Two joints in the outer wall of a food-machine motor have to keep out hot detergent jets and leave no groove where soil can lodge.
- The joint: two flat metal rims, 87 mm outside diameter, held exactly 1.0 mm apart by metal stops.
- Inward it widens into a pocket: from 85.4 mm diameter down to a cylinder of 82 mm (81.7 mm in one of the joints), the space is 1.8 mm high, the extra 0.8 mm lying on one side only.
- The seal must fill the joint to the outside without standing proud, and a jet must not drive it in or lift it out.
- It is fitted by hand, and the rims are then drawn together along the axis.
- Metal temperature up to about 100 °C.
- 2,000 a year.

An O-ring would seal but leave an open groove outside, so I shape the ring to the joint: a thin tongue between the rims and a bead in the pocket. FKM stands the heat. Hot alkaline detergents attack its ordinary grades, though, so the ring needs a peroxide-cured, food-grade FKM that its maker lists for hot alkaline cleaning.

The tongue is 1.2 mm thick and squeezed to 1.0 mm, 17%. It is moulded to 86.7 mm diameter and swells almost to the rims' 87 mm. The bead runs from 83 to 85.4 mm diameter and stands 2.2 mm high in 1.8 mm of space, an 18% squeeze. It lies behind the pocket's edge, which locks the tongue against being pulled out. Rubber hardly compresses, so it needs somewhere to go: the section is 3.2 mm² in a space of 3.9 mm², 82% full. The bead's sides slope 0.25 mm, which helps it into the pocket and out of the mould. The mould parts half-way up the tongue, so flash stays off the sealing faces. It falls on the tongue's outer edge, which has only 0.02 mm a side to spare once squeezed, so there it must be trimmed flush.

CAD program (CadQuery, mm):

```python
"""Housing seal, drawn as moulded, before it is squeezed. Its flat face lies at z = 0, and the bead points up, into the side of the pocket that has the extra 0.8 mm."""

import cadquery as cq

SEAM_SEAL_T = 1.2
SEAM_SEAL_D = 86.7
LIP_BORE = 85.4
BEAD_BORE = 83
BEAD_H = 2.2

inner, outer, slope = BEAD_BORE / 2, LIP_BORE / 2, 0.25
ring = (
    cq.Workplane("XZ")
    .polyline([
        (inner, 0),
        (SEAM_SEAL_D / 2, 0),
        (SEAM_SEAL_D / 2, SEAM_SEAL_T),
        (outer, SEAM_SEAL_T),
        (outer - slope, BEAD_H),
        (inner + slope, BEAD_H),
        (inner, SEAM_SEAL_T),
    ])
    .close()
    .revolve(360, (0, 0, 0), (0, 1, 0))
)

result = ring
```
